The first gear of a toy's walking drive sits on a 2 mm motor shaft with a knurled end, and turns at 9,000 rpm. Taking the motor's front face as zero, the motor's boss ends at 1.6 mm, the shaft at 9.5 mm, and the mating wheel lies from 1.8 to 4.8 mm. That wheel has 36 teeth of module 0.5 with a 20 degree pressure angle and a profile shift of -0.3; its axis is 11.5 mm away. The ratio is to be 3.6 to 1. When a child holds a leg the motor stalls at 4.5 mN m. The gear must run quietly with only a trace of grease, and the yearly need is 200,000.

A ratio of 3.6 on a 36-tooth wheel means 10 teeth, and so few are undercut in standard form. I shift the profile outward by 0.3, the opposite of the wheel, which thickens the tooth roots and keeps the 11.5 mm centres. It also leaves about 1 mm of wall between the bore and the 3.9 mm root circle.

The load is small: 4.5 mN m on a 2.5 mm pitch radius is 1.8 N. Moulded acetal carries that easily, runs quietly and needs no cutting at this volume.

The bore is 1.95 mm, a press fit of 0.05 mm on the shaft, with a lead-in at the end that goes on first. The pinion is 3.4 mm long. Set 0.1 mm off the motor's boss, it covers the whole 3 mm wheel, with a little over at both ends.

The model, in CadQuery:

```python
"""Motor pinion. Its end toward the motor is z = 0, which lies 1.7 mm out from the motor's front face."""

import math
import cadquery as cq

PRESS = 0.05
MODULE = 0.5
MOTOR_TEETH = 10
PINION_TEETH = 12
SHIFT = 0.3
BACKLASH = 0.1
WHEEL_WIDE = 3
AXLE_D = 2
LEAD_IN = 0.3


def polar(at, r, angle):
    return at[0] + r * math.cos(math.radians(angle)), at[1] + r * math.sin(math.radians(angle))


def toothed(teeth, module=MODULE):
    """An involute gear with a tooth on +X and fully rounded roots. Pinions are shifted out, and wheels in; the teeth are long, to stay in mesh over the bearings' play."""
    shift = SHIFT if teeth <= PINION_TEETH else -SHIFT
    pitch, alpha = module * teeth / 2, math.radians(20)
    base, tip, foot, root = pitch * math.cos(alpha), *(pitch + module * (shift + share) for share in (0.95 if shift > 0 else 1.1, -1.05, -1.4))
    involute = lambda r: math.tan(a := math.acos(min(base / r, 1))) - a
    half = lambda r: math.degrees((module * (math.pi / 2 + 2 * shift * math.tan(alpha)) - BACKLASH / 2) / (2 * pitch) + involute(pitch) - involute(r))
    at = lambda k, r, way: polar((0, 0), r, k * 360 / teeth + way * half(r))
    middle = (2 * max(base, foot) + tip) / 3
    profile = cq.Workplane("XY").moveTo(*at(0, foot, -1))
    for k in range(teeth):
        profile = (
            profile.threePointArc(at(k, middle, -1), at(k, tip, -1))
            .threePointArc(at(k, tip, 0), at(k, tip, 1))
            .threePointArc(at(k, middle, 1), at(k, foot, 1))
            .threePointArc(at(k + 0.5, root, 0), at(k + 1, foot, -1))
        )
    return profile.close()


pinion = toothed(MOTOR_TEETH).extrude(WHEEL_WIDE + 0.4)
pinion = pinion.faces(">Z").workplane(origin=(0, 0, 0)).hole(AXLE_D - PRESS)

# The chamfer at the mouth of the hole
pinion = pinion.edges(cq.selectors.NearestToPointSelector((0, 0, 0))).chamfer(LEAD_IN)

result = pinion
```
